Design the foot of a welded box column, 850 x 450 mm outside with 8 mm walls, that stands on a slewing turntable and brings 45 kNm of overturning moment about its long side. From the column's axis, the turntable has M24 threads at x = ±483 with y = -185, 0 and 185, and at y = ±280 with x = 0, ±185 and ±375. Its two 12 mm dowels stand at (483, -92) and (-92, 280). A 5 mm layer of resin is cast between the two. Cables rise through a 400 mm bore in the turntable, and two M8 earth screws must be reached inside the column. Four a year are built; the mill can't take a piece this wide.

The screws stand outside the column, so the plate must carry their pull back to the walls. The most loaded row sees 45e6 x 280 / 920,900 = 14 kN a screw, 55 mm from the wall. Over 190 mm of width, 30 mm of S355 bends at about 27 MPa and stays stiff under the M24 preload.

The outline is 1,030 x 630 mm with its corners cut off by 45 mm. It is plasma-cut. The sixteen 26 mm holes, the dowel holes and the M8 threads are made after the column is welded on, so shrinkage doesn't shift them. The resin takes up the remaining warp, so the underside isn't milled. A 700 x 320 mm window passes the cables and leaves a strip inside the wall for the earth threads at (±60, -188).

The part in FreeCAD (millimetres):

```python
"""Foot plate."""

import FreeCAD as App
import Part
from FreeCAD import Vector

CLEAR = {5: 5.5, 6: 6.6, 8: 9, 10: 11, 12: 13.5, 16: 17.5, 20: 22, 24: 26}  # ISO 273 clearance holes
DOWEL = (12, 40)
SIDES = (-1, 1)
FOOT_W, FOOT_D, FOOT_T, FOOT_CHAMFER, FOOT_WINDOW = 1030, 630, 30, 45, (700, 320)
FOOT_XYS = [(side * 483, y) for side in SIDES for y in (-185, 0, 185)] + [(x, side * 280) for side in SIDES for x in (-375, -185, 0, 185, 375)]
FOOT_EARTHS = ((-60, -188), (60, -188))
FOOT_DOWEL_XYS = ((483, -92), (-92, 280))


def plate(width, depth):
    """A block of the foot's thickness, centred on the z axis."""
    return Part.makeBox(width, depth, FOOT_T, Vector(-width / 2, -depth / 2, 0))


def upright_edges(shape):
    return [e for e in shape.Edges if e.BoundBox.ZLength > FOOT_T / 2]


def holes(d, places):
    """Cylinders for round holes through the foot."""
    return [Part.makeCylinder(d / 2, FOOT_T, Vector(x, y, 0)) for x, y in places]


def window(size, r):
    block = plate(*size)
    return block.makeFillet(r, upright_edges(block))


foot = plate(FOOT_W, FOOT_D)
foot = foot.makeChamfer(FOOT_CHAMFER, upright_edges(foot))
foot = foot.cut(
    [window(FOOT_WINDOW, 60)]
    + holes(CLEAR[24], FOOT_XYS)
    + holes(DOWEL[0], FOOT_DOWEL_XYS)
    + holes(8, FOOT_EARTHS)
)

result = foot
Part.show(result)
```
